- Sits between a pressure washer's pump and its hose, and draws detergent into the stream when a wide, low-pressure nozzle is fitted.
- Datum: the pump head's outlet face. The port there is M14 x 1.5 female, threaded 15.5 mm deep.
- Outlet, on the same axis: a hose end with an M14 x 1.5 nut and a 24° cone, ISO 8434-1 size 8L.
- Detergent comes from above, square to the axis, through a barb with an M6 thread 6 mm long and a 10 mm hexagon. The barb has its own ball check.
- Flow 5.0 to 5.3 L/min; peak pressure 14.5 MPa.
- Water to 40 °C, with detergents.
- It is screwed in with a spanner. Anaerobic adhesive seals and locks its thread in the head, and the barb's thread. 60,000 a year.

Suction needs a fast jet that opens into a wider bore. At 5.3 L/min a 1.6 mm jet runs at 44 m/s, worth 0.96 MPa. The soap nozzle's back pressure is far lower, but the hose adds its own, so how much detergent the stream draws is still to be tested.

The jet opens into a 2.2 mm mixing bore 8 mm from the hexagon's inlet face. The 1.5 mm detergent hole enters 1 mm further on, where the pressure is lowest. The bore then steps to 3.2 mm. These three bores are plain drilled holes on one axis.

Both ends carry M14 x 1.5 threads with relief grooves, and the outlet has the 24° cone. Between them 18 mm of 24 mm hexagon serves the spanner and gives the barb a flat seat, with its M6 thread 7.5 mm deep.

The adhesive, not the hexagon's face, seals the inlet. So the injector is stopped where the barb's hole points up, less than a turn before the hexagon meets the head. That leaves a gap of up to 1.5 mm at the datum, with the whole inlet thread still engaged.

At 14.5 MPa up to 2.2 kN pulls on the inlet thread's relief, 11.6 mm outside and 6 mm inside: 29 MPa. Brass C360, turned from hexagon bar, takes that easily.

The part in OpenSCAD (millimetres):

```openscad
// Injector.

$fn = 96;

INJECTOR = [[12, -14], [14, -13], [14, 0], [28, 0], [28, 18], [14, 18], [14, 30], [12, 31]];
// 24 degree cone of an M14 x 1.5 union, ISO 8434-1 size 8L, as [diameter, depth]
UNION_CONE = [[10.1, 0], [8, 4.94]];
UNION_DEPTH = 7;

INJECTOR_HEX = 24;
SOAP_PORT = 9;
VENTURI = [1.6, 2.2, 3.2];  // jet, mixing bore, outlet

bottom = INJECTOR[0][1];
top = INJECTOR[len(INJECTOR) - 1][1];
eps = 0.01;

// A half section of [diameter, height] points.
module section(outline) {
    polygon([for (p = outline) [p[0] / 2, p[1]]]);
}

// Revolves a half section of [diameter, height] points about the z axis.
module turn(outline) {
    rotate_extrude() section(outline);
}

// A hole from z0 that has its full size to z1 and ends in the drill's point.
module drilled(d, z0, z1) {
    tip = z1 + (z1 > z0 ? 0.3 : -0.3) * d;
    turn([[0, z0], [d, z0], [d, z1], [0, tip]]);
}

// The half section of a groove with the diameter d at its floor.
module groove(d, z, width) {
    translate([d / 2, z]) square([7, width]);
}

// Leaves the section of hexagon bar.
module hexagon() {
    translate([0, 0, -20])
        cylinder(d = 2 * INJECTOR_HEX / sqrt(3), h = 60, $fn = 6);
}

module body() {
    intersection() {
        rotate_extrude() difference() {
            section(concat([[0, bottom]], INJECTOR, [[0, top]]));
            groove(11.6, -3, 3);
            groove(11.6, 18, 3);
        }
        hexagon();
    }
}

module venturi() {
    drilled(6, bottom - eps, 1);
    cylinder(d = VENTURI[0], h = SOAP_PORT);
    drilled(VENTURI[1], top + eps, SOAP_PORT - 1);
    drilled(VENTURI[2], top + eps, 17);
}

module union_seat() {
    d = UNION_CONE[len(UNION_CONE) - 1][0];
    turn(concat(
        [[0, top + eps], [UNION_CONE[0][0], top + eps]],
        [for (p = UNION_CONE) [p[0], top - p[1]]],
        [[d, top - UNION_DEPTH], [0, top - UNION_DEPTH - 0.3 * d]]
    ));
}

// soap port, along +y
module soap_port() {
    translate([0, 0, SOAP_PORT]) rotate([-90, 0, 0]) {
        cylinder(d = 1.5, h = 4);
        drilled(5, INJECTOR_HEX, 3);
        translate([0, 0, 4.5]) cylinder(d = 6, h = INJECTOR_HEX - 4.5);
    }
}

difference() {
    body();
    venturi();
    union_seat();
    soap_port();
}
```
